The control cabinet of a packing machine, 1,010 wide and 1,100 mm high, needs a door that keeps out cardboard dust by pressing on a foam seal round the cabinet's edge; it hangs on two weld-on hinges at its right side, 380 mm above and below the middle. From the middle (right, up, in mm) it carries 22 mm devices: a screen at 130, 330, an emergency stop at 130, 150, buttons at 230, 150 and 300, 150, the main switch at -330, 330 and a lock at -455, 0. A filter fan with a 125 mm cut-out and screws on a 104 mm square goes at -130, -80, and the door must be earthed. Twenty a year.

The seal decides the form. A flat sheet this size would bow between the hinges and the single lock and let dust past. I fold a 22 mm rim on all four sides of a 1.9 mm S235 sheet, which stiffens it, and the rim's edge presses into the foam.

The folded walls meet at the corners and are welded there. The bends leave a 5 mm notch at the foot of each corner, which the weld must fill to keep dust out. The door is exactly as large as the cabinet, and its rim lands on the cabinet's edge all the way round.

All openings are laser-cut in the flat: six of 22.5 mm for the devices and the lock, one of 125 mm for the fan, its four screw holes, and one more 6.6 mm hole for the earth lug. The hinge halves are welded on before powder-coating, so the earth point must be left bare.

The part in CadQuery (millimetres):

```python
"""Cabinet door. Its outer face lies on z = 0, its rim toward -z."""

import cadquery as cq

THIN = 1.9
BEND_RADIUS = {THIN: 2}
WELD_GAP = 0.2  # between the walls of a folded box
CLEAR = {5: 5.5, 6: 6.6, 8: 9, 10: 11, 12: 13.5, 14: 15.5, 16: 17.5}  # ISO 273
BUTTON_THREAD = 22
SIDES = (-1, 1)
CABINET = (1010, 1100, 220)
DOOR_DEPTH = 22
FAN_AT = (-130, -80)
FAN_CUT = 125
FAN_SCREWS = 104
SCREEN_AT, STOP_BUTTON_AT, ISOLATOR_AT, LOCK_AT, BUTTONS_AT = (130, 330), (130, 150), (-330, 330), (-455, 0), ((230, 150), (300, 150))
DOOR_EARTH_AT = (40, 240)


def grid(width, height, at=(0, 0)):
    """The corners of a rectangle; a size of 0 gives two points."""
    return sorted({(at[0] + i * width / 2, at[1] + j * height / 2) for i in SIDES for j in SIDES})


def channel(width, length, depth, t):
    """A sheet folded up on two sides, running along y; its bottom lies on z = 0."""
    inside = (
        cq.Workplane("XY")
        .box(width - 2 * t, length, depth - t, centered=(True, True, False))
        .edges("|Y and <Z")
        .fillet(BEND_RADIUS[t])
        .translate((0, 0, t))
    )
    return (
        cq.Workplane("XY")
        .box(width, length, depth, centered=(True, True, False))
        .edges("|Y and <Z")
        .fillet(BEND_RADIUS[t] + t)
        .cut(inside)
    )


def pan(width, height, depth, t):
    """A sheet folded up on all four sides; its bottom lies on z = 0. The walls meet, and are welded at the corners."""
    bend = BEND_RADIUS[t] + t
    walls = cq.Workplane("XY", origin=(0, 0, bend + t))
    end_walls = (
        walls.pushPoints(grid(0, height - t))
        .rect(width - 2 * (t + WELD_GAP), t)
        .extrude(depth - bend - t)
    )
    side_walls = (
        walls.pushPoints(grid(width - t, 0))
        .rect(t, height - 2 * (t + WELD_GAP))
        .extrude(depth - bend - t)
    )
    return (
        channel(width, height - 2 * (bend + 1), depth, t)
        .union(channel(height, width - 2 * (bend + 1), depth, t).rotate((0, 0, 0), (0, 0, 1), 90))
        .union(end_walls)
        .union(side_walls)
    )


tray = pan(CABINET[0], CABINET[1], DOOR_DEPTH, THIN).rotate((0, 0, 0), (1, 0, 0), 180)

door = (
    cq.Workplane("XY")
    .add(tray.val())
    .pushPoints([SCREEN_AT, STOP_BUTTON_AT, ISOLATOR_AT, LOCK_AT, *BUTTONS_AT])
    .hole(BUTTON_THREAD + 0.5)
    .pushPoints([FAN_AT])
    .hole(FAN_CUT)
    .pushPoints([*grid(FAN_SCREWS, FAN_SCREWS, FAN_AT), DOOR_EARTH_AT])
    .hole(CLEAR[6])
)

result = door
```
